The nylon cage of a flexible ball bearing tends to walk out toward the front of a small gearhead, and this part stops it. It turns with the oval cam at 2,000 rpm, shut in between the cam's front face and a coupling ring, around an 11 mm hub. Two coupling lugs, 3.985 mm wide and reaching 8 mm from the axis, must pass through it into the cam. Measured from the axis, the cage covers 11.2 to 12.2 mm on the oval's short side and 11.7 to 12.7 on its long side. The bearing's outer ring turns at another speed, starts at 12.6 mm, and must not be touched. Every tenth of thickness lengthens the stack. We need 1,500 a year, in grease.

Only a narrow band is open to it: far enough out to cover the cage all round, yet clear of the outer ring. A disc of 24 mm does both. It overlaps the cage by 0.3 mm on the oval's long side and by 0.8 on the short side, and stays 0.6 mm inside the outer ring when centred.

A flat profile in thin, hard material is work for the laser, so it is cut from spring steel strip, 0.3 mm thick, and tumbled to take off the burr.

The 11.4 mm hole clears the hub by 0.2 mm a side. A window of 16.6 × 4.2 mm across it lets the lugs through with about 0.1 mm beside each flank. The lugs also turn the disc with the cam, so it needs no fastening.

The part in FreeCAD (millimetres):

```python
"""Cage retainer. Keeps the flexible bearing's cage from walking out toward the front. The coupling ring's lugs pass through it."""

import FreeCAD as App
import Part
from FreeCAD import Vector

HUB_D = 11
COUPLING_D = 16
FLOAT_D = HUB_D + 0.2  # cam and coupling ring float 0.1 each way
SLOT_W = 4
RETAINER_D, RETAINER_T = 24, 0.3
WINDOW_D, WINDOW_L, WINDOW_W, WINDOW_R = FLOAT_D + 0.2, COUPLING_D + 0.6, SLOT_W + 0.2, 0.3

retainer = Part.makeCylinder(RETAINER_D / 2, RETAINER_T)
retainer = retainer.cut(Part.makeCylinder(WINDOW_D / 2, RETAINER_T))

window = Part.makeBox(WINDOW_L, WINDOW_W, RETAINER_T, Vector(-WINDOW_L / 2, -WINDOW_W / 2, 0))
corners = [e for e in window.Edges if abs(e.CenterOfMass.z - RETAINER_T / 2) < 1e-4]
window = window.makeFillet(WINDOW_R, corners)
retainer = retainer.cut(window)

result = retainer
Part.show(result)
```
